Turning body of a robot arm: it stands on the waist column and carries the upper arm between two sides. Datum: waist axis at floor level; x forward, y left, z up, in mm.

- Column: flange Ø200, top face at z 224, eight M6 screws from below on Ø184. The fixed base ends at z 221.
- Upper arm: turns about y at z 400; its hub is 136 wide, centred.
- End stops: the arm turns from 110° back to 120° forward of upright. 1 to 2° beyond each end it meets a urethane buffer on this part, 24 square and 14 high, held by one M4 screw.
- Setting pin: Ø6, at x −12, z 502, through the left side into the upright arm.
- Left: reducer flange Ø142, seated at y 80, twelve M5 on Ø132. A shaft seal 85 × 100 × 6 sits in this side and runs on the reducer's Ø85 hub.
- Right: hollow pivot Ø85, flange face at y −78, six M4 on Ø95.
- Motor: 80 square, 130 long, axis at x 8, z 268, front face at y 84. It is screwed to a 6 mm plate, which four M5 screws hold on this part at y 84. It must come out to the right with the arm in place.
- A cable bundle climbs from the column to the right pivot.
- Load: 395 N·m peak about the arm's axis, 164 N·m standing.
- Coolant spray, IP65.
- 1,000 a year.

This is a hollow box with two upright cheeks, holding a motor and cables. At 1,000 a year that suits a sand casting in A356, with one core inside and one between the cheeks. Walls are generally 5 mm; the cheeks' rims thin from 3.9 mm at the root to 3.2 mm at the edge, which is near the least that sand casting gives.

The cheeks' inner faces stand at y ±71, which leaves 3 mm beside the 136 mm hub. Each cheek is a teardrop, R92 round the arm's axis and R56 below, so the left one's outline takes in reducer, belt and motor pulley.

The reducer seat and the pivot bore carry one shaft line, so they are finished in line from the same side. The screw holes of the reducer, the pivot and the cable clip run right through the cheeks to the sprayed side, and those of the rear buffer and the M6 plug run right through the saddle between the cheeks, so all these screws must go in with thread locker, which seals them. A 2 mm deep Ø200 bore underneath centres the column.

The right cheek has a window 83 mm wide, 1.5 mm clear of the motor on each side. Lugs round both rims take the covers' screws from the side.

The skirt ends at z 222, 1 mm above the base. Four M8 threads in the haunches take transport brackets.

CAD program (build123d, mm):

```python
"""Shoulder."""

import math
from collections import defaultdict, namedtuple
from functools import cache
from build123d import *

SHOULDER_HEIGHT = 400
WALL = 5
STOCK = 2
DRAFT = 1.1
BLEND = 3
LEAD = 0.5
PITCH = {3: 0.5, 4: 0.7, 5: 0.8, 6: 1, 8: 1.25}
TAP_DRILL = {3: 2.5, 4: 3.3, 5: 4.2, 6: 5, 8: 6.8}
GAUGE, NOTCH_DEEP, NOTCH_LONG = 4, 1.5, 4.5  # at its origin, a gauge pin lies in a notch on each side of a joint's seam
CENTRE = ((0, 0),)


def ring(pcd, count, at=(0, 0), phase=0.5):
    """Evenly spaced spots on a circle; phase is the first one's part of a step."""
    turns = [2 * math.pi * (k + phase) / count for k in range(count)]
    return [(at[0] + pcd / 2 * math.cos(t), at[1] + pcd / 2 * math.sin(t)) for t in turns]


def grid(us, vs):
    return [(u, v) for u in us for v in vs]


def both(*spots):
    """The spots with their mirror images in the upright centre line."""
    return [(side * u, v) for u, v in spots for side in ((1, -1) if u else (1,))]


Reducer = namedtuple("Reducer", "size ratio d pcd screw screws hub hub_pcd hub_screw hub_screws dowel pilot front back length web gear race shaft bore grams")
R32 = Reducer(32, 80, 142, 132, 5, 12, 85, 66, 8, 8, 6, 115, 14, 35, 44, 15, 82, 116, 52, 36, 3200)


def flange_spots(unit, at=(0, 0)):
    return ring(unit.pcd, unit.screws, at)


BARREL_R = 112
BASE_TOP = 221
COLUMN_D = 200
COLUMN_FLANGE = (212, 224)
COLUMN_PCD = 184
COLUMN_SCREWS = both(*[(COLUMN_PCD / 2 * math.cos(math.radians(a)), COLUMN_PCD / 2 * math.sin(math.radians(a))) for a in (-42, -14, 14, 42)])
SKIRT_Z = BASE_TOP + 1
SADDLE = [(114, 254, 0), (61, 292, 5), (55, 304, 5), (40, 315, 12), (-27, 315, 10), (-39, 303, 10), (-39, 256, 5), (-114, 240, 0)]
CHEEK, CHEEK_IN, CHEEK_OUT, SHOULDER_HALF = (92, 56, 108), 71, 113, 134  # teardrop: large radius, small radius, centres
HAUNCH_HALF, HAUNCH_Z, HAUNCH_OUT = 71, (250, 310), 109
J2_FACE = 66
J2_MOTOR_Y = 84
J2_PLATE_SCREWS = [(-41, 302), (-46, 330), (46, 330), (20, 318)]
CHEEK_CLIP, TRUNK_WAY = (42, 326), (56, 301)  # the trunk climbs through the front haunch, beside the J2 motor's way out
CHEEK_EARTH, CHEEK_EARTH_Y = (-30, 328), -84
J2_WINDOW, APRON, APRON_SCREWS = (-33.5, 49.5, -172.5, -105, 12), (-40, 56, SKIRT_Z - SHOULDER_HEIGHT, -108), grid((-34, 50), (-172.5,))
SKIRT_WALL, LUG_IN, LUG_THICK, LUG_Y = 3, 3.3, 6, 119.5  # lugs that take the cover's screws
LUG_STATIONS, LUG_ANGLES = {1: (5, 95), -1: (5, 60)}, (35, 90, 145)  # along the flanks of the left and the right cheek, and round the crown
J2_PILOT, SEAL_LAND = 3, 2  # depth of the seat that centres the reducer's flange; the shoulder that a seal is pressed to
LIFT_THREADS = {"+X": both((101, 296)), "-X": both((98, 261))}  # M8 in the haunches, for the transport brackets
LIFT_DEEP, SADDLE_PLUG_Y = 14, -5
J2_ORIGIN, ORIGIN_PIN, EAR_THICK = (-12, 102), 6, 12  # with the upper arm upright, a pin passes through the left cheek's ear into it
BUFFER = (24, 24, 14)
BUFFER_THREAD = 8
J2_BUFFERS = [(75, -46, 292.5, 22), (-74, 0, 250.8, -19)]  # middle of the seat, and its lean
PIVOT_SEAL = (85, 100, 6)
PIVOT_PCD = 95
PIVOT_STAND = 10
BEAM_HALF = 68


def circles(d, spots=CENTRE):
    with BuildSketch(mode=Mode.PRIVATE) as sketch:
        with Locations(*spots):
            Circle(d / 2)
    return sketch.sketch


def oblong(u0, u1, v0, v1, corner=0):
    with BuildSketch(mode=Mode.PRIVATE) as sketch:
        with Locations(((u0 + u1) / 2, (v0 + v1) / 2)):
            Rectangle(abs(u1 - u0), abs(v1 - v0))
        if corner:
            fillet(sketch.vertices(), corner)
    return sketch.sketch


def slots(width, travel, spots, angle=90):
    with BuildSketch(mode=Mode.PRIVATE) as sketch:
        with Locations(*spots):
            SlotCenterToCenter(travel, width, rotation=angle)
    return sketch.sketch


def rounded(corners):
    """A polygon through (u, v, corner radius), counter-clockwise."""
    with BuildSketch(mode=Mode.PRIVATE) as sketch:
        Polygon(*[corner[:2] for corner in corners], align=None)
        for u, v, radius in corners:
            if radius:
                fillet(sketch.vertices().sort_by_distance((u, v, 0))[0], radius)
    return sketch.sketch


def wrapped(wheels, inset=0):
    """The outline that runs counter-clockwise round circles (u, v, radius), like a belt."""
    wheels = [(Vector(u, v), radius - inset) for u, v, radius in wheels]
    spans = []
    for (a, ra), (b, rb) in zip(wheels, wheels[1:] + wheels[:1]):
        heading = (b - a).normalized().rotate(Axis.Z, math.degrees(math.asin((ra - rb) / (b - a).length)))
        outward = heading.rotate(Axis.Z, -90)
        spans.append((a + outward * ra, b + outward * rb, heading))
    with BuildSketch(mode=Mode.PRIVATE) as sketch:
        with BuildLine():
            for (start, end, heading), following in zip(spans, spans[1:] + spans[:1]):
                Line(start, end)
                TangentArc(end, following[0], tangent=heading)
        make_face()
    return sketch.sketch


def merged(*outlines, less=(), within=None):
    with BuildSketch(mode=Mode.PRIVATE) as sketch:
        for outline in outlines:
            add(outline)
        for outline in less:
            add(outline, mode=Mode.SUBTRACT)
        if within:
            add(within, mode=Mode.INTERSECT)
    return sketch.sketch


def teardrop(sizes, inset=0):
    large, small, length = sizes
    return wrapped([(0, 0, large), (0, -length, small)], inset)


def level(axis, at):
    """The sketch plane across an axis. Its coordinates are (y, z) across X, (x, z) across Y and (x, y) across Z."""
    return {"X": Plane.YZ.offset(at), "Y": Plane.XZ.offset(-at), "Z": Plane.XY.offset(at)}[axis]


def extruded(outline, axis, start, end, draft=0, edge=0):
    """A sketch extruded along an axis, with draft toward the end and a radius round the end face."""
    with BuildPart(mode=Mode.PRIVATE) as block:
        extrude(outline, abs(end - start), taper=draft)
        if edge:
            fillet(block.edges().group_by(Axis.Z)[-1], edge)
        if (end < start) != (axis == "Y"):
            mirror(about=Plane.XY, mode=Mode.REPLACE)
    return block.part.moved(level(axis, start).location)


def revolved(profile, places=(Location(),)):
    """A profile of (radius, z) revolved about Z, once at each place."""
    with BuildPart(mode=Mode.PRIVATE) as body:
        with BuildSketch(Plane.XZ):
            Polygon(*dict.fromkeys(profile), align=None)
        revolve(axis=Axis.Z)
    return [body.part.moved(place) for place in places]


def pad(outline, axis, start, end, draft=0, edge=0, mode=Mode.ADD):
    add(extruded(outline, axis, start, end, draft, edge), mode=mode)


def pocket(outline, axis, start, end, draft=0, edge=0):
    pad(outline, axis, start, end, draft, edge, Mode.SUBTRACT)


def turned(profile, places=(Location(),), mode=Mode.ADD):
    add(revolved(profile, places), mode=mode)


def creases(part, hollow=True):
    """The part's sharp inside edges, or its sharp outside ones."""
    normals = defaultdict(list)
    for face in part.faces():
        for edge in face.edges():
            normals[edge].append(face.normal_at(edge @ 0.5))
    return [edge for edge, (a, *others) in normals.items() for b in others
            if a.dot(b) < 0.95 and part.is_inside(edge @ 0.5 + (a - b).normalized() * 0.2) == hollow]


WAYS = {"+X": (1, 0, 0), "-X": (-1, 0, 0), "+Y": (0, 1, 0), "-Y": (0, -1, 0), "+Z": (0, 0, 1), "-Z": (0, 0, -1)}


def seat(way, at, spot=(0, 0), turn=0):
    """A place on a face that looks along way: its Z points that way, its X along the sketch plane's first axis."""
    plane = level(way[1], at)
    return Plane(plane.from_local_coords(spot), plane.x_dir, WAYS[way]).location * Rot(0, 0, turn)


def seats(way, at, spots):
    return [seat(way, at, spot) for spot in spots]


Cut = namedtuple("Cut", "kind name way top floor shape size")


def outward(way):
    return 1 if way[0] == "+" else -1


def milled(name, way, top, floor, outline, cutter):
    """A pocket, window or rim whose corners suit the cutter."""
    return Cut("pocket", name, way, top, floor, outline, cutter)


def recess(name, way, top, floor, d, spots=CENTRE):
    """A round pocket or spot face."""
    return Cut("recess", name, way, top, floor, spots, d)


def bored(name, way, top, floor, d, spots=CENTRE):
    """An H7 seat with a lead-in."""
    return Cut("bore", name, way, top, floor, spots, d)


def line_bored(name, way, top, floor, d, spots=CENTRE):
    """An H7 seat that is roughed from its own side, and finished from the other in line with the seat opposite."""
    return [Cut("rough", name, way, top, floor, spots, d), Cut("line", name, ("-" if way[0] == "+" else "+") + way[1], floor, top + outward(way), spots, d)]


def spot_faced(name, way, top, floor, d, spots):
    return Cut("spot", name, way, top, floor, spots, d)


def origin_notch(way, top, radius, angle, about=(0, 0), long=NOTCH_LONG):
    """A round-bottomed notch in a rim of this radius."""
    return recess("origin notch", way, top, top - outward(way) * long, GAUGE, ring(2 * (radius - NOTCH_DEEP) + GAUGE, 1, about, angle / 360))


def reamed(name, way, top, floor, d, spots):
    return Cut("ream", name, way, top, floor, spots, d)


def tapped(name, way, top, depth, m, spots):
    return Cut("tap", name, way, top, top - outward(way) * depth, spots, m)


def earth_point(way, at, spot):
    """A spot face that stays bare, and the thread for its earth screw."""
    return [spot_faced("earth boss", way, at + outward(way) * STOCK, at, 13, [spot]), tapped("earth screw", way, at, 8.5, 4, [spot])]


def tap_drill_depth(m, depth):
    """Depth of the drill's point under a thread of this depth."""
    return depth + 2 * PITCH[m] + 0.3 * TAP_DRILL[m]


def thread_profile(m, depth):
    core, point = TAP_DRILL[m] / 2, tap_drill_depth(m, depth)
    return [(0, LEAD), (m / 2, LEAD), (m / 2, -depth), (core, -depth), (core, 0.6 * core - point), (0, -point)]


def machine(cuts):
    """Takes machined features off the part that is being built: faces and seats first, then the holes."""
    pockets, holes = [], []
    for kind, _, way, top, floor, shape, size in cuts:
        depth, r, above = abs(top - floor), size / 2, top + outward(way) * LEAD
        if kind == "tap":
            holes += revolved(thread_profile(size, depth), seats(way, top, shape))
        elif kind in ("drill", "ream"):
            holes.append(extruded(circles(size, shape), way[1], above, floor))
        elif kind in ("bore", "rough"):
            pockets += revolved([(0, LEAD), (r + 2 * LEAD, LEAD), (r, -LEAD), (r, -depth), (0, -depth)], seats(way, top, shape))
        elif kind in ("recess", "back", "spot"):
            pockets.append(extruded(circles(size, shape), way[1], top if kind == "back" else above, floor))
        elif kind != "line":
            pockets.append(extruded(shape, way[1], above, floor))
    add(pockets, mode=Mode.SUBTRACT)
    add(holes, mode=Mode.SUBTRACT)


SIDES = (("+Y", 1), ("-Y", -1))
J2_AXIS = (0, SHOULDER_HEIGHT)


def cheek_outline(inset=0):
    return Pos(*J2_AXIS) * teardrop(CHEEK, inset)


def rim_places(side, inset):
    """Places on the flanks and the crown of a cheek's teardrop, about its large end; X points outward."""
    large, small, length = CHEEK
    lean = math.degrees(math.asin((large - small) / length))
    flanks = [Rot(0, 0, 90 - flank * (90 + lean)) * Pos(large - inset, -flank * station) for flank in (1, -1) for station in LUG_STATIONS[side]]
    return flanks + [Rot(0, 0, angle) * Pos(large - inset, 0) for angle in LUG_ANGLES]


def lug_outlines(side):
    return merged(*[Pos(*J2_AXIS) * place * oblong(-LUG_THICK, 2, -7, 7, 2) for place in rim_places(side, LUG_IN)])


def lug_places(side, inset):
    """Where the shoulder cover's screws enter one cheek; Z points outward."""
    return [level("Y", side * LUG_Y).location * Pos(*J2_AXIS) * place * Rot(0, 90, 0) for place in rim_places(side, inset)]


def apron_outline(margin=0, below=0):
    back, front, low, high = APRON
    return oblong(back - margin, front + margin, low - below, high, 5 + margin)


def j2_window(inset=0):
    back, front, low, high, corner = J2_WINDOW
    return oblong(back + inset, front - inset, low + inset, high, corner - inset)


def j2_buffer_places():
    return [Pos(x, y, z) * Rot(0, lean, 0) for x, y, z, lean in J2_BUFFERS]


def saddle_plug_place():
    """A plugged thread in the middle of the saddle's front step."""
    (x0, z0, _), (x1, z1, _) = SADDLE[1:3]
    return Pos((x0 + x1) / 2, SADDLE_PLUG_Y, (z0 + z1) / 2) * Rot(0, math.degrees(math.atan2(z1 - z0, x0 - x1)), 0)


def lift_places():
    return [at for way, spots in LIFT_THREADS.items() for at in seats(way, outward(way) * (HAUNCH_HALF - 0.3), spots)]


def saddle_outline(inset=0):
    with BuildSketch(mode=Mode.PRIVATE) as sketch:
        add(rounded([(SADDLE[0][0], 200, 0), *SADDLE, (SADDLE[-1][0], 200, 0)]))
        if inset:
            offset(amount=-inset)
    return sketch.sketch


@cache
def shoulder_skin():
    with BuildPart() as skin:
        pad(circles(2 * BARREL_R), "Z", SKIRT_Z - STOCK, SHOULDER_HEIGHT)
        pad(saddle_outline(), "Y", -SHOULDER_HALF, SHOULDER_HALF, mode=Mode.INTERSECT)
        for _, side in SIDES:
            pad(cheek_outline(-1), "Y", side * CHEEK_IN, side * (CHEEK_OUT + STOCK), DRAFT)
            pad(oblong(-HAUNCH_HALF, HAUNCH_HALF, *HAUNCH_Z, 6), "Y", side * CHEEK_IN, side * HAUNCH_OUT, DRAFT, 3)
        fillet(creases(skin.part), BLEND)
        pad(Pos(*J2_AXIS) * apron_outline(1, STOCK + 1), "Y", -CHEEK_IN, -CHEEK_OUT - STOCK, DRAFT)
        u, v = J2_ORIGIN
        pad(Pos(*J2_AXIS) * wrapped([(u, v, 7), (u - 10, v - 16, 5), (u + 14, v - 14, 4)]), "Y", CHEEK_IN, CHEEK_IN + EAR_THICK, DRAFT)
        half = BUFFER[0] / 2 + 1
        add([extruded(oblong(-half, half, -half, half, 4), "Z", -16, 0).moved(at) for at in j2_buffer_places()])
    return skin.part


@cache
def shoulder_room():
    """The hollow of the shoulder."""
    floor, pivot = CHEEK_IN + WALL, -BEAM_HALF - PIVOT_STAND
    with BuildPart() as room:
        pad(circles(2 * (BARREL_R - WALL)), "Z", SKIRT_Z + WALL, SHOULDER_HEIGHT)
        pad(saddle_outline(WALL), "Y", -SHOULDER_HALF, SHOULDER_HALF, mode=Mode.INTERSECT)
        pad(circles(COLUMN_D - 8), "Z", SKIRT_Z - STOCK, SKIRT_Z + WALL)
        for u, v in COLUMN_SCREWS:
            pocket(slots(14, 20, [(u * 1.11, v * 1.11)], math.degrees(math.atan2(v, u))), "Z", SKIRT_Z - STOCK, SKIRT_Z + (21 if u > 0 else 28))
        add(extruded(circles(12), "Z", -9, 0).moved(j2_buffer_places()[1]), mode=Mode.SUBTRACT)
        for _, side in SIDES:
            pad(cheek_outline(SKIRT_WALL), "Y", side * (CHEEK_OUT + STOCK), side * floor, edge=BLEND)
            pad(oblong(-HAUNCH_HALF + WALL, HAUNCH_HALF - WALL, HAUNCH_Z[0] + WALL, HAUNCH_Z[1] - WALL, 4), "Y", side * floor, side * (HAUNCH_OUT - WALL))
            pocket(lug_outlines(side), "Y", side * (CHEEK_OUT - 8), side * (CHEEK_OUT + STOCK))
        pad(Pos(*J2_AXIS) * j2_window(STOCK), "Y", -floor - WALL, -CHEEK_OUT - STOCK)
        pad(circles(19, [TRUNK_WAY]), "Y", -floor, -floor - 22)
        pocket(circles(11, [CHEEK_EARTH]), "Y", -CHEEK_IN, CHEEK_EARTH_Y - STOCK)
        pocket(circles(R32.d + 10, [J2_AXIS]), "Y", CHEEK_IN, J2_FACE + R32.front + J2_PILOT)
        for way, spots in LIFT_THREADS.items():
            bosses = slots(14, 4, [(u + math.copysign(2, u), v) for u, v in spots], 0)
            pocket(bosses, "X", outward(way) * HAUNCH_HALF, outward(way) * (HAUNCH_HALF - LIFT_DEEP - 7))
        pocket(circles(13, J2_PLATE_SCREWS), "Y", CHEEK_IN, J2_MOTOR_Y + STOCK)
        pocket(merged(circles(PIVOT_PCD + 11, [J2_AXIS]), circles(11, [CHEEK_CLIP])), "Y", -CHEEK_IN, pivot - STOCK)
        pad(circles(PIVOT_SEAL[1] - 8 - 2 * STOCK, [J2_AXIS]), "Y", CHEEK_IN, CHEEK_OUT)
        pad(circles(PIVOT_SEAL[0] - 2 * STOCK, [J2_AXIS]), "Y", -CHEEK_IN, -CHEEK_OUT)
    return room.part


@cache
def shoulder_lugs():
    with BuildPart() as lugs:
        for _, side in SIDES:
            pad(lug_outlines(side), "Y", side * (CHEEK_OUT + STOCK), side * (LUG_Y + 4))
    return lugs.part


def shoulder_cuts():
    flange, pivot = J2_FACE + R32.front, -BEAM_HALF - PIVOT_STAND
    rim = merged(cheek_outline(LUG_IN - 21), less=[cheek_outline(LUG_IN)])
    return [
        recess("skirt", "-Z", SKIRT_Z - STOCK - 1, SKIRT_Z, 2 * BARREL_R + 36),
        bored("column pilot", "-Z", SKIRT_Z, COLUMN_FLANGE[1], COLUMN_D),
        tapped("column", "-Z", COLUMN_FLANGE[1], 15, 6, COLUMN_SCREWS),
        origin_notch("-Z", SKIRT_Z, BARREL_R, 135),
        *[milled("cover seat", way, side * (LUG_Y + 4), side * CHEEK_OUT, rim, 20) for way, side in SIDES],
        bored("J2 reducer seat", "+Y", flange + J2_PILOT, flange, R32.d, [J2_AXIS]),
        bored("J2 seal seat", "+Y", flange, CHEEK_IN + SEAL_LAND, PIVOT_SEAL[1], [J2_AXIS]),
        recess("hub opening", "+Y", CHEEK_IN + SEAL_LAND, CHEEK_IN - 1, PIVOT_SEAL[1] - 8, [J2_AXIS]),
        reamed("origin hole", "+Y", CHEEK_IN + EAR_THICK, CHEEK_IN - 1, ORIGIN_PIN, [(J2_ORIGIN[0], SHOULDER_HEIGHT + J2_ORIGIN[1])]),
        recess("motor plate bosses", "+Y", J2_MOTOR_Y + STOCK, J2_MOTOR_Y, 17, J2_PLATE_SCREWS),
        tapped("J2 reducer", "+Y", flange, 11, R32.screw, flange_spots(R32, J2_AXIS)),
        tapped("motor plate", "+Y", J2_MOTOR_Y, 9.3, 5, J2_PLATE_SCREWS),
        recess("pivot seat", "-Y", pivot - STOCK, pivot, PIVOT_PCD + 13, [J2_AXIS]),
        *line_bored("pivot bore", "-Y", pivot, 1 - CHEEK_IN, PIVOT_SEAL[0], [J2_AXIS]),
        recess("clip boss", "-Y", pivot - STOCK, pivot, 17, [CHEEK_CLIP]),
        tapped("pivot", "-Y", pivot, 9, 4, ring(PIVOT_PCD, 6, J2_AXIS)),
        tapped("clip", "-Y", pivot, 9, 4, [CHEEK_CLIP]),
        milled("apron seat", "-Y", -CHEEK_OUT - STOCK, -CHEEK_OUT, Pos(*J2_AXIS) * apron_outline(6, 6), 20),
        milled("motor window", "-Y", -CHEEK_OUT, pivot - STOCK, Pos(*J2_AXIS) * j2_window(), 20),
        tapped("apron", "-Y", -CHEEK_OUT, 7, 3, [(u, SHOULDER_HEIGHT + v) for u, v in APRON_SCREWS]),
        *earth_point("-Y", CHEEK_EARTH_Y, CHEEK_EARTH),
    ]


with BuildPart() as shoulder:
    add(shoulder_skin())
    add(shoulder_room(), mode=Mode.SUBTRACT)
    add(shoulder_lugs())
    machine(shoulder_cuts())
    turned(thread_profile(3, LUG_THICK + 1), lug_places(1, LUG_IN) + lug_places(-1, LUG_IN), Mode.SUBTRACT)
    turned(thread_profile(4, BUFFER_THREAD), j2_buffer_places(), Mode.SUBTRACT)
    turned(thread_profile(6, WALL + 3), [saddle_plug_place()], Mode.SUBTRACT)
    turned(thread_profile(8, LIFT_DEEP), lift_places(), Mode.SUBTRACT)

result = shoulder.part
```
